- Sets the preload of a spring by hand, with clicks, on a walking aid that is being worn.
- Datum: the floor of the nut's 9.2 bore, with the knob at strong. Outward is +.
- Nut: M6 × 0.75 from 0 to −6. A sprung 3 mm ball presses into the bore at +6.2.
- Spring seat: stands still, with a 5.2 hole whose floor is at −12.8.
- Housing: outer face at +13.2, with a 9.6 hole.
- Travel: 4.2 outward to weak, with a stop at each end. Medium and weak must be readable from outside.
- Load: 84 N on the seat when it is turned, up to 249 N in use.
- Sweat and rain, weak fingers. 16,000 a year.

Nearly everything here is round and on one axis, so it is turned from bar. 303 cuts freely and resists sweat fairly well, and the outside needs no paint to wear off.

To keep the torque low, only a flat tip 1.2 mm across rubs on the seat. At 249 N that is 220 MPa. A full 5 mm end would have about four times the friction radius.

The neck is 9 mm and guided in the nut. Its shoulder lands on the bore's floor at strong. A groove beyond the thread takes a 3.2 mm clip, which meets the nut after 4.2 mm, at weak. Two flutes 0.5 mm deep are milled along the neck, so the ball clicks every half turn. They are 8 mm long and cover the ball's whole path, from 2 to 6.2 mm along the neck.

Two fine rings come out of the housing in turn: one shows at medium, both at weak. The head is 12 mm across and stands 10 mm beyond the neck. On a smooth one weak, wet fingers could slip: against 84 N, thread and tip take about 55 N mm (friction 0.15), which needs a pinch of 23 N at a friction of 0.2 on the head, and each click asks for more. So the 7 mm length that is 12 mm across has a straight knurl of 0.8 mm pitch, 12 mm over its crests. Where the ridges double the friction, half the pinch is enough. The grooves are 0.25 mm deep, so that they run out above the 11.4 mm skirt.

The part in build123d (millimetres):

```python
"""Knob. z from the neck's shoulder."""

import math
from build123d import *

UPWARD = (Align.CENTER, Align.CENTER, Align.MIN)
KNOB_TRAVEL, LEVELS = 4.2, 3  # weak and strong are the stops; medium is the sixth of eleven clicks
POD_RIM = [(87, 11), (68, 19), (48, 29.5), (24, 38), (0, 40), (-21, 34.5), (-35, 19), (-39.5, 0), (-34, -20), (-20, -34.5), (0, -40), (15, -37.5), (29, -31.5), (51, -19.5), (69, -13), (87, -11)]
KNOB_D, KNOB_L, KNOB_EDGE, KNOB_SKIRT_D, KNOB_SKIRT_L, KNOB_GAP = 12, 7, 0.8, 11.4, 3, 0.5
KNURLS, KNURL_DEPTH = 47, 0.25  # a straight knurl of 0.8 pitch; its grooves run out above the skirt
NECK_D = 9
CAM_R = 12
ROLLER_D = 11
PLUNGER_SEAT = 5
SPRING_FREE = 48
SPRING_PRELOAD = 1
SEAT_T = 1.5
STEM_D = 6
STEM_RELIEF = 1.5
PILOT_D = 5
PILOT_L = 2.6
TIP_D = 1.2
WEAK_X = CAM_R + ROLLER_D / 2 + PLUNGER_SEAT + SPRING_FREE - SPRING_PRELOAD  # the spring's end at the weak level
CLIP_D = 3.2
CLIP_T = 0.6
NUT_FLOOR = 2.5
NUT_BOSS_L = 3.5
NUT_X = WEAK_X + SEAT_T + 0.3  # its front; the boss reaches into the seat
SHOULDER_X = NUT_X + NUT_FLOOR  # here the knob's neck stops at the strong level
STEM_L, NECK_L = NUT_FLOOR + NUT_BOSS_L + KNOB_TRAVEL, POD_RIM[0][0] + KNOB_GAP - SHOULDER_X
FLUTES, FLUTE_D, FLUTE_DEPTH, FLUTE_L = 2, 2.5, 0.5, 8  # they run along the neck, so the ball meets them wherever the thread starts
MARK_W, MARK_DEPTH = 0.5, 0.2  # one ring on the neck shows at medium, two at weak
FLUTE_AT = (NECK_D + FLUTE_D) / 2 - FLUTE_DEPTH


def cos(degrees):
    return math.cos(math.radians(degrees))


def tan(degrees):
    return math.tan(math.radians(degrees))


def fillets(corners, closed):
    """For each corner (x, y, radius): where its arc starts, passes and ends, its radius and its turn to the left."""
    points, arcs = [Vector(x, y) for x, y, _ in corners], []
    for k in range(len(points)) if closed else range(1, len(points) - 1):
        here, radius = points[k], corners[k][2]
        into, out = (here - points[k - 1]).normalized(), (points[(k + 1) % len(points)] - here).normalized()
        turn = math.degrees(math.atan2(into.cross(out).Z, into.dot(out)))
        reach = radius * tan(abs(turn) / 2)
        middle = here + (out - into).normalized() * radius * (1 / cos(turn / 2) - 1)
        arcs.append((here - into * reach, middle, here + out * reach, radius, turn))
    return arcs


def outline(corners):
    """The face inside rounded corners."""
    arcs = fillets(corners, closed=True)
    with BuildSketch() as sketch:
        with BuildLine():
            for before, (start, middle, end, radius, _) in zip(arcs[-1:] + arcs, arcs):
                if (start - before[2]).length > 1e-4:
                    Line(before[2], start)
                if radius:
                    ThreePointArc(start, middle, end)
        make_face()
    face = sketch.face()
    return face if face.normal_at().Z > 0 else -face


def revolved(profile):
    """A round piece about z from its half section: (radius, height) or (radius, height, corner radius)."""
    with BuildPart() as part:
        revolve(outline([(*corner, 0)[:3] for corner in profile]).moved(Plane.XZ.location), Axis.Z)
    return part.part


MARKS = [NECK_L - 1 - k * KNOB_TRAVEL / (LEVELS - 1) for k in range(LEVELS - 1)]


def ring(bore, outside, low, high):
    return revolved([(bore / 2, low), (outside / 2, low), (outside / 2, high), (bore / 2, high)])


pilot, stem, groove, tip = PILOT_D / 2, STEM_D / 2, -STEM_L - CLIP_T - 0.05, -STEM_L - PILOT_L
head, top = NECK_L + KNOB_SKIRT_L, NECK_L + KNOB_SKIRT_L + KNOB_L
with BuildPart() as knob:
    add(revolved([(0, tip), (TIP_D / 2, tip), (pilot, tip + 0.4), (pilot, groove), (CLIP_D / 2, groove), (CLIP_D / 2, -STEM_L), (pilot, -STEM_L), (stem, stem - pilot - STEM_L),
                  (stem, -STEM_RELIEF), (pilot, -STEM_RELIEF), (pilot, 0), (NECK_D / 2, 0), (NECK_D / 2, NECK_L), (KNOB_SKIRT_D / 2, NECK_L), (KNOB_SKIRT_D / 2, head - 0.3),
                  (KNOB_D / 2, head), (KNOB_D / 2, top - KNOB_EDGE), (KNOB_D / 2 - KNOB_EDGE, top), (0, top)]))
    add([ring(NECK_D - 2 * MARK_DEPTH, KNOB_D, z - MARK_W / 2, z + MARK_W / 2) for z in MARKS], mode=Mode.SUBTRACT)
    with PolarLocations(FLUTE_AT, FLUTES):
        Cylinder(FLUTE_D / 2, FLUTE_L, align=UPWARD, mode=Mode.SUBTRACT)
    with BuildSketch(Plane.XY.offset(NECK_L)):
        with PolarLocations(KNOB_D / 2, KNURLS):
            RegularPolygon(KNURL_DEPTH, 4)  # a corner points inward
    extrude(amount=KNOB_SKIRT_L + KNOB_L, mode=Mode.SUBTRACT)

result = knob.part
```
